This 665 mm long side member of a glue dispenser's base joins deck, floor, rear panel and one gantry column; 120 are needed a year. Measure x outward from its centreline, y from its front end and z from its underside. The 8 mm deck ends at x = -15 with its top at z = 100, and is screwed down at x = -23, y = 45, 240, 435 and 630. A 30 x 90 mm column stands at y = 435 on two M8 bolts 44 mm apart, entered from below; it brings about 200 N down and 20 N m sideways. M8 feet screw in below at x = -6, y = 50 and 610, and M4 floor screws at x = 0, y = 20, 210, 380, 500 and 645. The rear panel's M4 screws lie at x = -18, z = 14 and 74. The electrics drawer's 3 mm tray slides out to the rear just below, with its edge at x = -19 and its top at z = -1, and must not tip as it is drawn. An air filter hangs outside on M4 screws at y = 334 and 382, z = 72. Wires enter from inside at z = 50 and rise at y = 435 and 470.

Nearly every joint runs along the length or lies on one line, so an extruded 6063-T6 hollow section does most of the work in its die. Only sawing, drilling, tapping and anodising remain.

The box is 30 x 100 mm. Its side walls are 3 mm, and top and bottom are 6 mm to carry the column and give the feet's M8 threads nearly five turns. An 8 mm inner ledge at z = 92 holds the deck flush and takes its M5 threads. Two ports on the inner side take the rear panel's screws. At the bottom a 6 mm lip reaches in to x = -31, 12 mm over the tray's edge, and holds the drawer down. The outer wall thickens to 6.5 mm at z = 67 to 77 for the filter's threads.

The column's bolts pass up through 15 mm holes in the bottom, which clear their 13 mm heads, and clamp the top wall. The 20 N m, taken over half the column's 30 mm width, pulls 20/0.015 = 1.3 kN, or 0.67 kN a bolt. Holes of 20 and 11 mm pass the wires.

The part in CadQuery (millimetres):

```python
"""Right side profile. Here y = 0 lies 300 mm behind the front end; x and z are the brief's."""

import cadquery as cq

TAP_DRILL = {3: 2.5, 4: 3.3, 5: 4.2, 6: 5, 8: 6.8, 16: 14}
CLEARANCE = {3: 3.4, 4: 4.5, 5: 5.5, 6: 6.6, 8: 9}
WIDTH, BASE_LOW, DECK_Z = 700, 614, 718
DECK_FRONT = -300
REAR_Y = 365
FLOOR_T = 4
DECK_T = 8
SIDE_W = 30
FLOOR_Z = BASE_LOW + FLOOR_T
INNER = WIDTH / 2 - SIDE_W
SIDE_X = INNER + SIDE_W / 2
SIDE_H = DECK_Z - FLOOR_Z
SIDE_SECTION = [(15, 0), (15, 100), (-15, 100), (-15, 92), (-31, 92), (-31, 84), (-15, 84), (-15, 79), (-23, 79), (-23, 69), (-15, 69),
                (-15, 19), (-23, 19), (-23, 6), (-31, 6), (-31, 0)]
SIDE_VOID = [(-12, 6), (12, 6), (12, 65), (8.5, 67), (8.5, 77), (12, 79), (12, 94), (-12, 94)]
SIDE_PORTS = [(-18, 14), (-18, 74)]
LEDGE_T = 8
DECK_SIDE_Y = (-255, -60, 135, 330)
DECK_EDGE = 8
FLOOR_SIDE_Y = (-280, -90, 80, 200, 345)
FOOT_X = 329
FEET_Y = (-250, 310)
COLUMN_FRONT = 90
COLUMN_D = 90
COLUMN_Y = COLUMN_FRONT + COLUMN_D / 2
COLUMN_PORTS = [(0, COLUMN_Y - 22), (0, COLUMN_Y + 22)]
MOTOR_WIRE_Y = 170
WINDOW_Z = 668
WIRE_WAYS = [(20, COLUMN_Y), (11, MOTOR_WIRE_Y)]
AIR_SET_Y = 58
AIR_SET_Z = 702
AIR_SET_SCREWS = [(AIR_SET_Y + v, AIR_SET_Z - FLOOR_Z - 12) for v in (-24, 24)]

# Workplanes from which the holes are drilled
rear = cq.Workplane("XZ", origin=(0, REAR_Y - 12, 0))
ledge = cq.Workplane("XY", origin=(0, 0, SIDE_H - DECK_T))
top = cq.Workplane("XY", origin=(0, 0, SIDE_H))
floor = cq.Workplane("XY", origin=(0, 0, 6))
inner_wall = cq.Workplane("YZ", origin=(-SIDE_W / 2 + 3, 0, 0))
outer_wall = cq.Workplane("YZ", origin=(SIDE_W / 2, 0, 0))

profile = (
    cq.Workplane("XZ", origin=(0, REAR_Y, 0))
    .polyline(SIDE_SECTION).close()
    .polyline(SIDE_VOID).close()
    .pushPoints(SIDE_PORTS).circle(TAP_DRILL[4] / 2)
    .extrude(REAR_Y - DECK_FRONT)
)

profile = (
    profile
    .copyWorkplane(rear).pushPoints(SIDE_PORTS).hole(4, 12)
    .copyWorkplane(ledge).pushPoints([(-(SIDE_W / 2 + DECK_EDGE), y) for y in DECK_SIDE_Y]).hole(5, LEDGE_T)
    .copyWorkplane(floor).pushPoints([(0, y) for y in FLOOR_SIDE_Y]).hole(4, 6)
    .copyWorkplane(floor).pushPoints([(FOOT_X - SIDE_X, y) for y in FEET_Y]).hole(8, 6)
    .copyWorkplane(top).pushPoints(COLUMN_PORTS).hole(CLEARANCE[8], 6)
    .copyWorkplane(floor).pushPoints(COLUMN_PORTS).hole(15, 6)  # the column's bolts go up through these
)

for d, y in WIRE_WAYS:
    profile = (
        profile
        .copyWorkplane(top).pushPoints([(0, y)]).hole(d, 6)
        .copyWorkplane(inner_wall).pushPoints([(y, WINDOW_Z - FLOOR_Z)]).hole(20, 3)
    )

profile = profile.copyWorkplane(outer_wall).pushPoints(AIR_SET_SCREWS).hole(4, 6.5)

result = profile
```
